This part centres a robot's wheel on a motor drum and holds the drum's stub shaft. Taking the drum's outer face as zero and inward as positive, it fits an 18 mm hole in the 2 mm steel floor, a wheel bored 18 H7 outside it, a shaft with a 7.53 mm shank from −0.8 to 7.5 mm, and the inner ring of an 8 × 22 × 7 mm bearing that starts at 7.5 mm. On a 30 mm circle the floor has three 2.6 mm rivet holes and, between them, three threaded inserts with 6 mm flanges; the bearing takes up to 350 N across the axis, wet floors must not leak in, coils start 5.9 mm in at 18 mm radius, and 20,000 are needed a year.

The wheel's pilot and the shaft must share one axis, so I put the pilot and the shaft's seat in one piece: an A380 die casting whose pilot, press land and flange are turned in one chucking, with the shaft's seat bored from them.

The pilot is 17.99 mm and 2.5 mm high. Inside the floor the land grows to 18.05 mm for a press fit. The shaft's bore is 7.5 mm and blind, with 1.7 mm of metal left, so no water passes there. The 0.03 mm press stretches the neck past yield (0.4%), so it needs testing.

The bearing's 350 N acts 9 mm from the floor's inner face, a moment of 3.2 N m. A flange 38 mm across and 2.5 mm thick spreads it, and the most loaded rivet sees about 75 N even without adhesive. Three notches, 6.8 mm wide, clear the inserts.

The neck is 12 mm across at its end, so it bears on the bearing's inner ring only.

CAD program (CadQuery, mm):

```python
"""Hub."""

import math
import cadquery as cq

LEAD_IN = 0.4  # chamfer at seats and bores
CUP_T = 2  # sheet thickness
OUTPUT_PCD = 30  # wheel face: three ISO metric M3 with 4 of full thread, screws enter 3 to 4
OUTPUT_ANGLES = (30, 150, 270)
RIVET_ANGLES = (90, 210, 330)
RIVET_HOLE = 2.6
SPIGOT_D, SPIGOT_H = 18, 2.5
SPIGOT_PLAY = 0.01  # outside the floor: ISO 286 18 g6, for a wheel bored 18 H7
SPIGOT_PRESS = 0.05  # inside the floor only
HUB_D, HUB_T = 38, 2.5
HUB_NECK_D = 12  # bears on the inner ring of the 608
HUB_FLOOR_Z = -0.8  # bottom of the shaft's seat
HUB_NOTCH_W = 6.8  # clears the inserts
DRAFT = 2  # degrees, on faces that stay as cast
INNER_BEARING_Z = 7.5
HUB_BORE = 7.5


def lean(height, degrees=DRAFT):
    return height * math.tan(math.radians(degrees))


def half_section(*corners):
    """A closed profile to revolve about Z, from corners (diameter, z)."""
    return cq.Workplane("XZ").polyline([(d / 2, z) for d, z in corners]).close()


def hub_notches(foot=CUP_T):
    return (
        cq.Workplane("XY", origin=(0, 0, foot))
        .polarArray(OUTPUT_PCD / 2 + HUB_NOTCH_W / 2, OUTPUT_ANGLES[0], 360, len(OUTPUT_ANGLES))
        .slot2D(2 * HUB_NOTCH_W, HUB_NOTCH_W)
        .extrude(CUP_T + HUB_T - foot, taper=-DRAFT)
    )


top, pilot, land = CUP_T + HUB_T, SPIGOT_D - SPIGOT_PLAY, SPIGOT_D + SPIGOT_PRESS
body = half_section(
    (0, -SPIGOT_H), (pilot - 2 * LEAD_IN, -SPIGOT_H), (pilot, LEAD_IN - SPIGOT_H), (pilot, 0), (land, LEAD_IN / 2), (land, CUP_T),
    (HUB_D, CUP_T), (HUB_D, top), (HUB_NECK_D + 2 * lean(INNER_BEARING_Z - top), top), (HUB_NECK_D, INNER_BEARING_Z),
    (HUB_BORE + 2 * LEAD_IN, INNER_BEARING_Z), (HUB_BORE, INNER_BEARING_Z - LEAD_IN), (HUB_BORE, HUB_FLOOR_Z), (0, HUB_FLOOR_Z),
).revolve(360, (0, 0), (0, 1))

# blend at the foot of the neck
body = (
    body.edges("%CIRCLE")
    .filter(lambda e: abs(e.Center().z - top) < 0.01 and e.radius() < SPIGOT_D / 2)
    .fillet(1)
)

rivet_holes = (
    cq.Workplane("XY", origin=(0, 0, CUP_T))
    .polarArray(OUTPUT_PCD / 2, RIVET_ANGLES[0], 360, len(RIVET_ANGLES))
    .circle(RIVET_HOLE / 2)
    .extrude(HUB_T)
)

result = body.cut(hub_notches()).cut(rivet_holes)
```
